When a drone's arms are folded, each tube's tip comes to rest beside the next arm's hinge. Something there must keep it from swinging out in the van, and let go at a firm pull by hand.

Datum: the middle of a flat upright face on the hinge, 47 mm high, level with the tube's axis. Two M3 threads are at 17.5 mm above and below. The tube is 40 mm across. It swings in horizontally, and its end stops with its centre 13 mm out from the face and 8 mm to one side. From there the tube runs outward and farther to that side, 42 degrees off square to the face. 9 mm to the other side of the datum begins the hinge's locking sleeve, which is turned by hand and stands 3 mm proud of the face; it must stay free.

Some users fit a rotor clamp, 50 mm across, flush with the tip; the part must then still work after an adjustment. Nothing may stand above the tube's axis by more than 27 mm, because a motor sits there. The arm itself swings almost freely. Sun and wet; 12,000 a year.

A springy finger under the tube can do this alone: the tip rides over a hump and drops behind it. I use PA6 without glass, since the finger must bend thousands of times, and mould it in one piece with its mounting bar.

The bar is 4 mm thick, 16 mm wide and 50 mm high, with its top at 26.5 mm, under the motor. The finger leaves it low down and is 3 mm thick. Its hump stands 30 mm out and reaches 3.4 mm higher than the tube's underside. Bent by that much over about 26 mm, the finger strains by 1.5 x 3 x 3.4 / 26² = 2.3 percent, which unfilled nylon bears. Beyond the hump the finger slopes down, so an arriving tube presses it aside.

A 50 mm clamp hangs 5 mm lower than the bare tube. The screw holes are therefore upright slots that let the whole clip down by 5 mm.

CAD program (CadQuery, mm):

```python
"""Stowage clip. A bar with a springy finger: the tip of the next arm rides over its catch. X points away from the hinge, Y up."""

import math
import cadquery as cq

RIB_DRAFT = 0.6
M3_CLEAR = 3.4
FLANGE_H = 23.5
CARBON_D = 40
MOUNT_D = 50  # a rotor unit stows if its clamp is no thicker, ends with the tube, and carries its motor 27 or more above the tube's axis
CLIP_W = 16
CLIP_T = 4
CLIP_SCREW_Z = 17.5
CLIP_SET = (MOUNT_D - CARBON_D) / 2
CLIP_TOP = 26.5
FINGER, FINGER_T = [(4, -22), (5.5, -23.5), (19, -25), (30, -16.6), (31, -16.6), (37.5, -20.6)], 3  # upper face: root, dip, catch, lead-in


def slope(length, angle):
    return length * math.tan(math.radians(angle))


def set_in(points, by):
    """An anticlockwise outline with its sides moved inward."""
    lines = []
    for (x0, y0), (x1, y1) in zip(points, points[1:] + points[:1]):
        length = math.hypot(x1 - x0, y1 - y0)
        a, b = (y0 - y1) / length, (x1 - x0) / length
        lines.append((a, b, a * x0 + b * y0 + by))
    return [((c * e - b * f) / (a * e - b * d), (a * f - c * d) / (a * e - b * d)) for (a, b, c), (d, e, f) in zip(lines[-1:] + lines, lines)]


def faceted(*levels):
    """A loft with plane facets through (z, outline) levels."""
    rings = [[(x, y, z) for x, y in points] for z, points in levels]
    sides = [[a[k - 1], a[k], b[k], b[k - 1]] for a, b in zip(rings, rings[1:]) for k in range(len(a))]
    faces = [cq.Face.makeFromWires(cq.Wire.makePolygon(p, close=True)) for p in (rings[0][::-1], *sides, rings[-1])]
    return cq.Solid.makeSolid(cq.Shell.makeShell(faces))


def clip_slots(length):
    """The screws' slots, by which the catch is let down from the bare tube to a rotor unit's clamp"""
    return (
        cq.Workplane("YZ")
        .workplane(offset=CLIP_T + 0.5)
        .pushPoints([(s * CLIP_SCREW_Z + CLIP_SET / 2 - 0.5, 0) for s in (1, -1)])
        .slot2D(CLIP_SET + 1 + M3_CLEAR, M3_CLEAR)
        .extrude(-length)
    )


under = [(x, z - FINGER_T) for x, z in FINGER]
side = [(0, CLIP_TOP), (0, -FLANGE_H), (CLIP_T / 2, under[1][1] + 0.6), *under[1:], *FINGER[::-1], (CLIP_T, CLIP_TOP)]
edge = set_in(side, slope(CLIP_W / 2, RIB_DRAFT))
clip = cq.Workplane(obj=faceted((-CLIP_W / 2, edge), (0, side), (CLIP_W / 2, edge)))
clip = clip.cut(clip_slots(2 * CLIP_T))

result = clip
```
